Under a robot's head hangs a charging contact block, 108 × 200 mm, and this piece carries it and encloses its live terminals. Take the centre of the block's back as datum. The head's steel floor lies 24.5 mm above it. The block is held from below by four M5 screws on a pattern of 78 × 120 mm, and nobody can reach their ends once the head is built. Four terminal studs rise at ±17 across and ±40 along, with washers 15 mm wide, and reach 16.2 mm above the datum; they carry 59 V and 10 A, so keep at least 4 mm from them. Their two leads go up through the floor, 83 mm behind the datum. The charging post presses up with at most 100 N. Hose water and dust come from below. 300 robots a year need one each.

A shallow tray, open at the top, gives the block a flat seat and, with a bar welded into each corner, closes off the terminals on all four sides. I fold it from one 3.04 mm S235 sheet, 108 × 200 mm and 24.5 mm high, and weld its upper edges to the head's floor. The 100 N from the post is small for that.

The floor has an opening of 58 × 124 mm with 6 mm corners. The outermost washers reach 24.5 mm across and 47.5 along, so 4.5 mm stays free at the sides and 14.5 at the ends.

Since the screws' ends can't be reached later, M5 nuts are welded inside beforehand. Their pilots sit in four 7 mm holes, which centre them on the pattern.

The corners are relieved for folding. If only the side walls ran on into them, a slot 3.7 mm wide would run up each one from a notch 6.7 mm square at its foot, and hose water would get in to the live terminals. So all four walls stop 6.7 mm short of the corners, and a 6 mm square S235 bar, 24.5 mm long, is welded tight into each corner and ground flush with the tray's underside, where the block seats. The weld fills the 0.7 mm between the bar and each wall's end; the model shows bar and weld as one. The tray's tightness under a hose is still to be tested. The tray is laser-cut, folded and drilled, then gets its bars, and is coated together with the mast.

The part in CadQuery (millimetres):

```python
"""Port housing."""

import cadquery as cq

G16, G14, G13, G11 = 1.52, 1.9, 2.28, 3.04
P5 = 4.76
P8 = 7.94
BEND_R = {G16: 2, G14: 2, G13: 3, G11: 3.2, P5: 5.5, P8: 10}
WELD_NUTS = {4: (9, 3.5, 6), 5: (10, 4, 7), 6: (11, 5, 8)}  # DIN 929: flats, height, and the hole for its pilot
SEAL_GAP = 1.5
HEAD_Z = 891
RIVET_HEAD = SEAL_GAP
PLATE_Z = HEAD_Z - RIVET_HEAD - G11  # underside of the head plate
PORT_W = 108
PORT_L = 200
PORT_Z = 862
INSULATOR_SCREWS = (78, 120)
BASE = (True, True, False)


def channel(plane, wide, run, height, t):
    """A sheet folded up along two sides, standing on z = 0."""
    knee = BEND_R[t] + t
    x = wide / 2
    return (
        cq.Workplane(plane)
        .moveTo(-x, height)
        .lineTo(-x, knee)
        .tangentArcPoint((-x + knee, 0), relative=False)
        .lineTo(x - knee, 0)
        .tangentArcPoint((x, knee), relative=False)
        .lineTo(x, height)
        .lineTo(x - t, height)
        .lineTo(x - t, knee)
        .tangentArcPoint((x - knee, t), relative=False)
        .lineTo(-x + knee, t)
        .tangentArcPoint((-x + t, knee), relative=False)
        .lineTo(-x + t, height)
        .close()
        .extrude(run / 2, both=True)
    )


def tray(width, length, height, t):
    """An open box folded from one sheet, standing on z = 0, with a bar welded into each relieved corner."""
    corner = BEND_R[t] + t + 0.5
    bars = (  # a 6 mm square bar and its weld fill each corner
        cq.Workplane("XY")
        .rarray(width - corner, length - corner, 2, 2)
        .box(corner, corner, height, centered=BASE)
    )
    return (
        channel("XZ", width, length - 2 * corner, height, t)
        .union(channel("YZ", length, width - 2 * corner, height, t))
        .union(bars)
    )


opening = cq.Workplane("XY").box(58, 124, G11, centered=BASE).edges("|Z").fillet(6)
screw_holes = (
    cq.Workplane("XY")
    .rarray(*INSULATOR_SCREWS, 2, 2)
    .circle(WELD_NUTS[5][2] / 2)
    .extrude(G11)
)

housing = tray(PORT_W, PORT_L, PLATE_Z - PORT_Z, G11).cut(opening).cut(screw_holes)

result = housing
```
